Needed: 300 shafts a year that link the hand lever of a waterproof knee lock to its catch.

Positions count sideways from the catch's middle.

- The catch is 10 mm wide with an 8 mm bore. A 2 mm hole crosses its hub at the middle, for a pin to the shaft.
- On each side is a plain composite bush of 8 mm bore, from 5.1 to 20.1 mm.
- The housing ends at 21.5 mm on both sides. Nothing may stand out on the side away from the lever.
- The lever is 3 mm thick, begins at 21.8 mm, and has a 5 mm hexagon hole. Seen from the lever's end, the catch's pin lies 5 degrees clockwise of two opposite corners of this hexagon. The lever must sit without shake and be removable.
- The catch pulls across the shaft with 2.4 kN while locked. The shaft turns 36 degrees by hand, unloaded.
- It meets shower and pool water, and is rinsed afterwards.

Bending decides the material. With the bushes' push taken at their middles, 12.6 mm out, the moment is 2,400 x 5.05 = 12 N m, or about 245 MPa in an 8 mm shaft. The pin's hole lies just there and raises the stress at its edge about threefold, to some 700 MPa. 316 would yield, and the bores fix the diameter. The shaft is therefore turned from 420, hardened to 45 HRC, and then ground to 7.97 mm so that it runs freely.

It reaches from 20.5 mm on the far side, inside the housing, to 24.6 mm at the lever. The last 2.8 mm are milled to a hexagon 4.95 mm across flats. The end stops 0.2 mm short of the lever's outer face, so an M3 screw in the shaft's end clamps the lever and doesn't bottom on the shaft. The M3 thread ends well outside the bent middle. A 2 mm cross hole takes the catch's pin. It is drilled 5 degrees off the hexagon's corners, as the brief asks, or the lever would point the wrong way.

The model, in CadQuery:

```python
"""Lock shaft."""

import math

import cadquery as cq

LEAD_IN = 0.5
TOP_W = 43
AXLE_PLAY = 0.03
LOCK_SHAFT_D, LOCK_HEX, LOCK_SCREW_D, LOCK_SCREW_L = 8, 5, 3, 6
LEVER_T = 3
LEVER_GAP = 0.3
CROSS_PIN_D = 2
CROSS_PIN_LEAN = 35
SLIDING_PLAY = 0.05
LEVER_Y = TOP_W / 2 + LEVER_GAP


def tapped_hole(d, pitch, depth):
    """A blind tapped hole from z = 0 downward, with the tap drill's run-out."""
    return (
        cq.Workplane("XY")
        .circle(d / 2)
        .extrude(-depth)
        .union(cq.Workplane("XY").circle((d - pitch) / 2).extrude(-(depth + 2 * pitch)))
    )


top, end = LEVER_Y + LEVER_T - 0.2, 1 - TOP_W / 2

shaft = (
    cq.Workplane("XY", origin=(0, 0, end))
    .circle((LOCK_SHAFT_D - AXLE_PLAY) / 2)
    .extrude(LEVER_Y - end)
    .faces("<Z")
    .edges()
    .chamfer(LEAD_IN)
)
hexagon = (
    cq.Workplane("XY", origin=(0, 0, LEVER_Y))
    .polygon(6, (LOCK_HEX - SLIDING_PLAY) / math.cos(math.pi / 6))
    .extrude(top - LEVER_Y)
)
cross_pin = (
    cq.Workplane("XZ")
    .circle(CROSS_PIN_D / 2)
    .extrude(LOCK_SHAFT_D, both=True)
    .rotate((0, 0, 0), (0, 0, 1), -CROSS_PIN_LEAN)
)

result = (
    shaft.union(hexagon)
    .cut(tapped_hole(LOCK_SCREW_D, 0.5, LOCK_SCREW_L + 1).translate((0, 0, top)))
    .cut(cross_pin)
)
```
